Gas at 8 bar and a tug on the hose try to push a steel port out of a plastic meter body with 270 N; this part holds it in and lets it swivel. The port has a groove 11 mm across and 1.0 mm wide, starting 2.8 mm behind the body's end face. Inward of the groove the port is 14 mm across, and this shoulder pushes on the part. The end wall is 3 mm thick round a 14.8 mm hole. Right behind it two upright slots, 1.0 mm thick, run through the body from 5.35 to 7.5 mm either side of the port's axis. Between them the body ends 9 mm above the axis and 11.3 mm below it. The body's underside is 13.5 mm below the axis, and a circuit board lies 11.5 mm above. The part goes in from below after the port, can't be pulled out by hand, and comes out for service. 40,000 a year, two to a meter.

A flat U does it in one piece: two legs pass up the slots and through the groove, and the back stays 0.3 mm inside the underside. It is blanked in one stroke from 0.8 mm hard 301 strip, with a radius at every corner, then tumbled.

The legs are 1.4 mm wide and 11 mm apart. Each is sheared above and below the hole in the end wall, four sections of about 1.1 mm² in all, so 270 N makes some 60 MPa of shear. Bending is worse. Along the middle of a leg, 6.2 mm from the axis, the port's shoulder ends 3.25 mm above and below the axis and the hole 4.04 mm, so a quarter of the load, 67.5 N, acts on an arm of 0.79 mm. That is 53 N·mm on a section modulus of 0.149 mm³, or some 360 MPa; hard 301 yields at about 965 MPa, so the legs hold.

The tips end in square hooks that catch about 0.5 mm over the body between the slots. To pass the groove each hook must spread 0.7 mm. Over 21 mm of leg that strains the steel by 0.33%, roughly 630 MPa, which hard spring strip takes and soft stainless would not. Sloped tips spread the legs on the way in, and from 3 mm above the axis they taper to 1.0 mm to keep clear of the slots' outer ends.

The part in CadQuery (millimetres):

```python
"""Port clip."""

import cadquery as cq

PLAY = 0.1
CLIP_GROOVE_D = 11
CLIP_T, CLIP_LEG, CLIP_NECK, CLIP_BACK, CLIP_UP, CLIP_DOWN = 0.8, 1.4, 1, 1.3, 10.9, 13.2
CLIP_HOOK = 0.7
CLIP_R = 0.5
HOOK_R = 0.2
BRIDGE_UP = 9


def clip_outline():
    """A U about the port's axis, with the radius at each corner: the legs pass through the groove and end in square hooks with a lead-in."""
    inner, sill = CLIP_GROOVE_D / 2, BRIDGE_UP + PLAY
    leg = [(inner + CLIP_LEG, -CLIP_DOWN, CLIP_R), (inner + CLIP_LEG, 3, CLIP_R), (inner + CLIP_NECK, sill, CLIP_R), (inner + CLIP_NECK, CLIP_UP, HOOK_R),
           (inner + PLAY, CLIP_UP, HOOK_R), (inner - CLIP_HOOK, sill + 0.4, HOOK_R), (inner - CLIP_HOOK, sill, HOOK_R), (inner, sill, HOOK_R),
           (inner, CLIP_BACK - CLIP_DOWN, CLIP_R)]
    return leg + [(-x, y, r) for x, y, r in reversed(leg)]


points = [(x, y) for x, y, _ in clip_outline()]
flat = cq.Sketch().polygon(points + points[:1])
for x, y, radius in clip_outline():
    flat = flat.reset().vertices(cq.selectors.NearestToPointSelector((x, y, 0))).fillet(radius)
flat = flat.reset()

result = cq.Workplane("XY").placeSketch(flat).extrude(CLIP_T)
```
